Heights are from the top face of the upper bearing. The shaft takes 21 N m at peak from an actuator in air to a belt pulley in vacuum, at up to 80 °C.

- Outside: bearings 40 x 52 x 7 at 0 to −7 and −32 to −39; between them a magnetic-fluid seal with Ø40.1 tips, whose flux closes through the shaft; below, an M38 x 1 lock nut, 7 high.
- Top: pulley with a Ø48 bore, seated at +18; six M3 and two Ø3 pins on Ø41.
- Inside: another shaft's bearings and seal, Ø32, from +10 to −29, with 0.2 float each way; its Ø28 nut, 7 long, below them; its Ø18 tail running on down. An M35 x 1 ring nut, 7 high, closes them in from above.
- Tail: passes a Ø27 bore into a Ø26 clamp; ends at −320; set screws at −304.5.

300 a year.

The seal needs a magnetic shaft and vacuum needs one that does not rust, so it is 17-4PH: turned, gun-drilled, aged, then ground on head, journal, tail and inner seat.

The Ø40 journal carries both bearings and the seal. The M38 thread is smaller, so it passes the seal's tips without touching them. Above the shoulder, a Ø47.96 head centres the pulley.

Inside, the Ø32 seat is 0.2 mm longer at each end than what it holds. The ring nut tightens on a shoulder at +10.2 and leaves that float free. Below, a Ø29 room takes the inner nut. The walls here are about 4 mm.

The tail has to fit between a Ø27 bore and a Ø18 shaft: it is 26 outside and 19 inside. At 21 N m it sees 8.5 MPa, and at most 13 MPa across the two flats for the set screws. Grooves at the ground shoulders let the wheel run out.

CAD program (CadQuery, mm):

```python
"""Middle shaft."""

import math
import cadquery as cq

FIT = 0.04
CLOSE = 0.02
NIP = 0.2  # a clamp stands so far off its seat, and bears only on what it holds
LEAD_IN, EDGE = 0.5, 0.3  # chamfers of seats and spigots; of short or thin ones, and of edges that a hand meets
RELIEF_W = 2
RELIEF_D = 0.6
PIN_D = 3
PIN_IN = 5.5
PITCH = {2.5: 0.45, 3: 0.5, 4: 0.7, 5: 0.8, 6: 1, 8: 1.25, 16: 2}


def polar(radius, angle, x=0, y=0):
    return x + radius * math.cos(math.radians(angle)), y + radius * math.sin(math.radians(angle))


def circle(diameter, count, start=0, x=0, y=0):
    """Points evenly spaced on a bolt circle."""
    return [polar(diameter / 2, start + 360 * k / count, x, y) for k in range(count)]


TOP_Z = 719
TOP_T = 12
DECK_Z = TOP_Z + TOP_T
SEAT_FLOOR = 6
ADAPTER_T = 13
ADAPTER_Z = DECK_Z + SEAT_FLOOR
FLANGE_Z = ADAPTER_Z + ADAPTER_T
DISC_SEAT = 7
BELLOWS_L = 70
WELD_NECK = 4
BELLOWS_Z = FLANGE_Z + DISC_SEAT - WELD_NECK - BELLOWS_L
COLLAR_T = 12
BELLOWS_FOOT_T = 9
COLLAR_TOP = BELLOWS_Z - WELD_NECK - BELLOWS_FOOT_T
HEAD_H = 58
HEAD_TOP = COLLAR_TOP - COLLAR_T
HEAD_Z = HEAD_TOP - HEAD_H
B6812, B6808, B6804 = (60, 78, 10), (40, 52, 7), (20, 32, 7)  # bore, outside, width
SIZE_20_HOLLOW = 19
NOSE = 12  # an actuator's output face above its mounting face
OUTPUT_Z = (HEAD_Z + NOSE, 474, 337)  # triples are outer, middle and inner shaft
TAILS = (36, 26, 18)  # the shafts' lower ends
HUB_SCREW_Z = 16.5
FLAT_L, FLAT_DEPTH = 12, 1  # two on each tail, for the hub's set screws
POLE_H = 10
MAGNET_H = 5
POLE_FLOAT = 0.1
SEAL_H, NUT_ROOM = 2 * POLE_H + MAGNET_H, 12
# d, pitch, outside, high
LOCK_NUTS = {60: (58, 1.5, 74, 8), 40: (38, 1, 48, 7), 20: (19, 0.75, 28, 7), 12: (12, 1, 22, 5.4)}  # by journal; a seal shaft's thread is the smaller, and passes the pole tips and their fluid untouched
RETAINER_THREADS = {52: 55, 32: 35}
RETAINER_H = 7
END_FLOAT = 0.2  # each way: its actuator locates a reach shaft, whose bearings and seal slide in their seat as the carriage warms
HUB_L = 24
LINK_Z = (801, 821)
HUB_SPIGOT_H = 2
SHAFT_HEADS = (48, 28)
SHAFT_BOLTS = (circle(41, 6), circle(18, 4, 45))
SHAFT_PINS = (circle(41, 2, 30), circle(20, 2))  # spring pins drive their pulleys
PULLEY_SEAT = 12  # the shaft heads' tops above their link's underside
SEAL_TOP = (LINK_Z[0] - HUB_L - 1, LINK_Z[0] + HUB_SPIGOT_H - RETAINER_H - 1, LINK_Z[0] + PULLEY_SEAT - RETAINER_H - 1)  # top of each upper bearing
SEAL_BEARINGS = (B6812, B6808, B6804)
HOUSING_SPIGOT = 8
HOUSING_Z = HEAD_TOP - HOUSING_SPIGOT
POLE_Z = [top - width - SEAL_H - play for top, (_, _, width), play in zip(SEAL_TOP, SEAL_BEARINGS, (POLE_FLOAT, 0, 0))]
SEAL_BOTTOM = (HOUSING_Z, POLE_Z[1] - B6808[2], POLE_Z[2] - B6804[2])  # underside of each lower bearing


def profile(*points):
    """Half the section of a turned piece, from diameters and heights; a third number chamfers that corner."""
    tips, line = [cq.Vector(d / 2, z) for d, z, *_ in points], []
    for point, before, tip, after in zip(points, tips[-1:] + tips, tips, tips[1:] + tips):
        line += [tip + (other - tip).normalized() * point[2] for other in (before, after)] if point[2:] else [tip]
    return cq.Workplane("XZ").polyline(line).close()


def shoulders(bearing):
    """Diameters of a shaft's and a housing's shoulder that each touch one ring only."""
    bore, outside, _ = bearing
    step = round((outside - bore) * 0.28)
    return bore + step, outside - step


SHAFT_TOPS = [top - z for top, z in zip((LINK_Z[0] + HUB_SPIGOT_H - NIP, LINK_Z[0] + PULLEY_SEAT, LINK_Z[1] + PULLEY_SEAT), SEAL_TOP)]  # above their shoulders


def nut_thread(k):
    """A shaft's lock nut thread, and the neck in which it runs out: d, start, end, neck, neck_end."""
    d, pitch, _, high = LOCK_NUTS[SEAL_BEARINGS[k][0]]
    seat = SEAL_BOTTOM[k] - SEAL_TOP[k]
    return d, seat - high - 1, seat - 2.5, d - 1.6 * pitch, seat + 0.5


def retainer_thread(k):
    """The thread in a hollow shaft's top, and the groove in which it runs out above the retainer's shoulder: d, start, end, neck, neck_end."""
    d, top, seat = RETAINER_THREADS[SEAL_BEARINGS[k + 1][1]], SHAFT_TOPS[k], SEAL_TOP[k + 1] + END_FLOAT - SEAL_TOP[k]
    return d, top, seat + RELIEF_W, d + RELIEF_D, seat


def seat_floor(k):
    """Where the seat in a hollow shaft ends, under the next shaft's lower bearing."""
    return SEAL_BOTTOM[k + 1] - END_FLOAT - SEAL_TOP[k]


def shaft_side(k):
    """A shaft's outside from its tail to its shoulder at z = 0: tail, lock nut thread, neck, journal."""
    d, start, thread_end, neck, neck_end = nut_thread(k)
    tail, end, journal, shoulder = TAILS[k] - CLOSE, OUTPUT_Z[k] + 1 - SEAL_TOP[k], SEAL_BEARINGS[k][0], shoulders(SEAL_BEARINGS[k])[0]
    return [(tail - 1, end), (tail, end + 1), (tail, start), (max(d - 2, tail), start), (d, start + 1), (d, thread_end), (neck, thread_end), (neck, neck_end), (journal, neck_end, LEAD_IN),
            (journal, -RELIEF_W), (journal - RELIEF_D, -RELIEF_W), (journal - RELIEF_D, 0), (shoulder, 0), (shoulder, 1)]


def shaft_bore(k, through):
    """A hollow shaft's inside from its top down: the retainer's thread, the seat of the next shaft's bearings and seal, and room for its nut."""
    d, start, end, neck, neck_end = retainer_thread(k)
    outside = SEAL_BEARINGS[k + 1][1]
    floor, lip = seat_floor(k), shoulders(SEAL_BEARINGS[k + 1])[1]
    return [(d, start), (d, end), (neck, end), (neck, neck_end), (outside + 0.8, neck_end), (outside, neck_end - 1),
            (outside, floor + RELIEF_W), (outside + RELIEF_D, floor + RELIEF_W), (outside + RELIEF_D, floor),
            (lip, floor), (lip, floor - NUT_ROOM), (through, floor - NUT_ROOM), (through, OUTPUT_Z[k] + 1 - SEAL_TOP[k])]


def flat_level(k):
    return OUTPUT_Z[k] + HUB_SCREW_Z - SEAL_TOP[k]


def tail_flats(k):
    return (
        cq.Workplane("XY", origin=(0, 0, flat_level(k)))
        .pushPoints([(TAILS[k] / 2, 0), (-TAILS[k] / 2, 0)])
        .box(2 * FLAT_DEPTH, TAILS[k], FLAT_L)
    )


top, head = SHAFT_TOPS[1], SHAFT_HEADS[0] - FIT
part = profile(
    *shaft_side(1), (head, 1, EDGE), (head, top, LEAD_IN), *shaft_bore(1, SIZE_20_HOLLOW)
).revolve(360, (0, 0, 0), (0, 1, 0))

# Blind tapped holes, drilled three pitches deeper than the thread.
part = (
    part.copyWorkplane(cq.Workplane("XY", origin=(0, 0, top)))
    .pushPoints(SHAFT_BOLTS[0])
    .cboreHole(3 - PITCH[3], 3, 5, 5 + 3 * PITCH[3])
)
part = (
    part.copyWorkplane(cq.Workplane("XY", origin=(0, 0, top)))
    .pushPoints(SHAFT_PINS[0])
    .hole(PIN_D, PIN_IN)
)

result = part.cut(tail_flats(1))
```
